A pull-out clothes rail runs in a 20 mm square steel tube with 1.5 mm walls, hung under a wardrobe's 18 mm plywood top. Two of these pieces join tube and top, 35 and 400 mm from the tube's front end. With 15 kg at the front of the drawn-out rail, the front one is pulled down with about 280 N. Tools reach it only from below, through a 96 mm wide gap between two shelves, centred on the tube. The place is dry, and 300 are needed a year.

The plate has to join steel to wood and be reached from below. A flat cross-piece of mild steel can be welded to the tube's roof and screwed up into the top on both sides.

It is laser-cut from 2.5 mm sheet, 72 x 20 mm with round ends, and needs no bends. The holes are 26 mm from the middle. That leaves 12.5 mm between screw head and tube for the driver, and keeps both screws well inside the 96 mm gap.

Each front screw takes 140 N, 16 mm out from the tube's flank: 140 × 16 / 20.8 = 108 MPa, under half the steel's yield of 235 MPa. Countersinks for 3.5 x 16 mm screws keep the heads flush and leave 13.5 mm of screw in the plywood. The finish is black.

The part in FreeCAD (millimetres):

```python
"""Track plate, drawn upside down: z = 0 lies against the wooden top, and z points down to the tube."""

import FreeCAD as App
import Part
from FreeCAD import Vector

STOUT = (3.5, 16)
THICK = 2.5
TRACK_HOLES = [(-26, 0), (26, 0)]

x = TRACK_HOLES[1][0]
r = 10
outline = Part.Wire([
    Part.LineSegment(Vector(-x, -r, 0), Vector(x, -r, 0)).toShape(),
    Part.Arc(Vector(x, -r, 0), Vector(x + r, 0, 0), Vector(x, r, 0)).toShape(),
    Part.LineSegment(Vector(x, r, 0), Vector(-x, r, 0)).toShape(),
    Part.Arc(Vector(-x, r, 0), Vector(-x - r, 0, 0), Vector(-x, -r, 0)).toShape(),
])
result = Part.Face(outline).extrude(Vector(0, 0, THICK))

for hx, hy in TRACK_HOLES:
    hole = Part.makeCylinder((STOUT[0] + 0.4) / 2, THICK + 2, Vector(hx, hy, -1))
    # 90 degree countersink, as deep as its radius
    sink = Part.makeCone(0, STOUT[0], STOUT[0], Vector(hx, hy, THICK - STOUT[0]))
    result = result.cut(hole).cut(sink)

Part.show(result)
```
